The ball screw that moves a machine's table lies between two steel tubes of a welded bed, whose facing sides are 160 mm apart. Design the piece that spans them and carries the screw's bearings, one at each end of the screw. The screw's axis runs 60 mm above the seat, and the seat lies 87 mm below the table's rail seats and must be parallel to them.

At one end sits a drive bracket, 90 mm wide, with four M8 screws at 33 mm to each side and 14 mm before and behind the middle. At the other end sits a bearing block, 124 mm wide, with two M8 screws 50 mm to each side. The drive pushes with up to 1,620 N along the screw. The same piece should serve both ends; that makes 120 a year.

The thrust acts 60 mm above the seat, so it tips the bracket with 1,620 × 60 = 97 N m. Across screw rows 28 mm apart, that is at most 1.7 kN for each M8 screw, which is little.

A plate of S235 is enough, 160 × 150 mm, laser cut and welded between the tubes along its full 150 mm. Welding pulls it out of level, so it starts 20 mm thick. A band 128 mm wide is then milled 2 mm deep, in one set-up with the rail seats. That width takes the 124 mm block, and 18 mm of thread depth remains for the M8 screws.

All six holes are tapped in both pieces, so either can go to either end. The two edge strips keep their raw height, since nothing sits on them.

The part in CadQuery (millimetres):

```python
"""Bed bridge. Heights (z) are above the floor, and the milled seat lies at z = 670.

X runs across the bed and y along the screw, both from the plate's middle.
"""

import cadquery as cq

FACING = 2  # milled off the seats of a weldment after welding

BED_TUBE = (60, 140)
BED_RAIL_X = 110
BRIDGE_Z, BRIDGE_L = (652, 670), 150

BRIDGE_HOLES = [(x, y) for x in (-33, 33) for y in (-14, 14)]


def make_bed_bridge():
    width = 2 * BED_RAIL_X - BED_TUBE[0]
    height = BRIDGE_Z[1] + FACING - BRIDGE_Z[0]
    seat = (
        cq.Workplane("XY", origin=(0, 0, BRIDGE_Z[1]))
        .rect(2 * 64, BRIDGE_L)
        .extrude(FACING)
    )
    return (
        cq.Workplane("XY", origin=(0, 0, BRIDGE_Z[0]))
        .box(width, BRIDGE_L, height, centered=(True, True, False))
        .cut(seat)  # milled in one set-up with the rail seats
        .pushPoints(BRIDGE_HOLES + [(-50, 0), (50, 0)])
        .circle(8 / 2)
        .cutBlind(height)
    )


result = make_bed_bridge()
```
